The small motor that spins a drone's spray disc needs a housing that centres it, keeps liquid out and sheds its heat. This is that housing.

- Datum: the shaft's axis and the lower end face. A plastic shroud is screwed against that face.
- The motor is 30 mm across and 20 mm high, rated at 55 W. Its foot has two M3 threads, 19 mm apart. The screws come up through the shroud.
- The 5 mm shaft leaves downward through a lip seal, 9 mm outside and 2 mm thick.
- A cap closes the top. It has an M32 x 1 male thread, 7 mm long with its relief, and a shoulder 37 mm across. The motor's leads need about 3 mm over the motor. They leave through a rubber seal in the middle of the cap; its flange, 15 mm across, hangs 1.5 mm below the end of the cap's thread.
- Downwash blows over the outside, with spray and washing water.
- 800 a year.

Seal, motor seat and thread must share one axis, so the part is turned from 6061 bar. Aluminium also carries the heat out.

It is 37 mm across, to meet the cap's shoulder, and 34 mm high: a 2.5 mm floor, the 20 mm motor, 4.5 mm between motor and cap, and 7 mm of cap thread. The flange of the lead seal takes 1.5 mm of the leads' room and leaves the 3 mm that they need. A 33 mm sleeve, with its cap 1 mm lower, would leave only 2 mm. The motor stands in a register of 30.05 mm, 6 mm high. Above it the bore opens to 30.9 mm, so that the motor drops in easily.

The floor has a 9 mm bore for the seal and two 3.4 mm holes. The shroud's screws pull the motor down on to it.

Left dry, the cap's thread and the two screw holes would let washing water creep in. So both get neutral-cure silicone sealant at assembly: on the cap's thread, and in the holes round the screws. It must cure before the first wash, and be renewed whenever the cap or a screw has been out.

Four grooves round the outside, 2 mm wide and 1.2 mm deep, add about a quarter to the cylinder's cooling surface. They start below the thread and leave at least 1.8 mm of wall.

CAD program (OpenSCAD, mm):

```openscad
// Nozzle sleeve. The shaft's axis is z, and the lower end face lies at z = -458.
// Silicone seals the cap's thread and the screw holes.

$fn = 96;
eps = 0.01;

CLEAR_M3 = 3.4;
NOZZLE_D = 37;
NOZZLE_TOP = -424;
NOZZLE_H = 34;  // leaves 4.5 between motor and cap, for the leads and the flange of their seal
NOZZLE_FLOOR = 2.5;
NOZZLE_THREAD = 32;
NOZZLE_THREAD_L = 7;
NOZZLE_BORE = 30.9;
NOZZLE_HOLES = 19;
REGISTER = [30.05, 6];
LIP_SEAL = [5, 9, 2];
NOZZLE_LOW = NOZZLE_TOP - NOZZLE_H;
BOTH = [-1, 1];

CAP_END = NOZZLE_TOP - NOZZLE_THREAD_L;
SLEEVE_GROOVES = [for (k = [0:3]) NOZZLE_TOP - 13 - 5 * k];  // the lower edge of each cooling groove

r = NOZZLE_D / 2;
floor_z = NOZZLE_LOW + NOZZLE_FLOOR;
thread_end = CAP_END - 1.5;
grooves = [
    for (z = SLEEVE_GROOVES)
        each [[r, z + 2], [r - 1.2, z + 2], [r - 1.2, z], [r, z]]
];
seal = LIP_SEAL[1] / 2;
seat = REGISTER[0] / 2;
seat_top = floor_z + REGISTER[1];

module sleeve() {
    rotate_extrude()
        polygon([
            [NOZZLE_THREAD / 2, NOZZLE_TOP],
            [r, NOZZLE_TOP],
            each grooves,
            [r, NOZZLE_LOW],
            [seal + 0.3, NOZZLE_LOW],
            [seal, NOZZLE_LOW + 0.3],
            [seal, floor_z],
            [seat, floor_z],
            [seat, seat_top],
            [NOZZLE_BORE / 2, seat_top + 1],
            [NOZZLE_BORE / 2, thread_end],
            [NOZZLE_THREAD / 2, thread_end]
        ]);
}

difference() {
    sleeve();
    for (s = BOTH)
        translate([0, s * NOZZLE_HOLES / 2, NOZZLE_LOW - eps])
            cylinder(h = NOZZLE_FLOOR + 2 * eps, d = CLEAR_M3);
}
```
